- Stiffens the open rim of a small valve box on a painting robot, and gives its lid something to fasten to.
- The box has 1.5 mm walls of 304 sheet. Outside it measures 208 × 204 mm, with 3 mm corner radii. The frame lies on the rim, flush with the outside.
- The lid is 1.5 mm sheet of the same outline. It is taken off for service and must lie close all round.
- A valve manifold 178 mm long goes in through the frame, lengthwise along the 204 mm side.
- The frame may raise the lid by 5 mm at most.
- Overspray, and wiping with solvent. 300 a year.

The manifold sets the width. A band 12 mm wide leaves an opening of 204 − 24 = 180 mm, 1 mm to spare at each end.

The frame is laser-cut from 3 mm stainless 304, the same steel as the box. It can be TIG-welded to the rim and needs no paint against solvent. Three millimetres hold six turns of an M3 thread, which 1.5 mm sheet could not, and stay within the height allowed.

Twelve M3 holes run round the band, about 65 mm apart, so the thin lid is held down along every side. They sit in the middle of the band, 6 mm from the outer edge. The screw ends therefore come out 3 mm inside the box wall and do not touch it. Drilling and tapping follow the laser.

CAD program (CadQuery, mm):

```python
"""Box frame. It lies on the box's rim at z = 0, and the lid on z = 3. x runs along the 208 mm side, from 216 to 424; y = 0 is the middle of the 204 mm side."""

import cadquery as cq

BOX_HALF = 102
BOX_Z = (216, 424)
BOX_FRAME = (3, 12)
LID_SCREW_SIZE = 3
LID_SCREWS = [(98 * i / 3, 32 * j) for i in (-3, -1, 1, 3) for j in (-3, -1, 1, 3) if 3 in (abs(i), abs(j))]

length, width = BOX_Z[1] - BOX_Z[0], 2 * BOX_HALF
thickness, border = BOX_FRAME
plane = cq.Workplane("XY", origin=(sum(BOX_Z) / 2, 0, 0))

opening = (
    plane.rect(length - 2 * border, width - 2 * border)
    .extrude(thickness)
    .edges("|Z")
    .fillet(2)
)

frame = (
    plane.rect(length, width)
    .extrude(thickness)
    .edges("|Z")
    .fillet(3)
    .cut(opening)
    .cut(plane.pushPoints(LID_SCREWS).circle(LID_SCREW_SIZE / 2).extrude(thickness))
)

result = frame
```
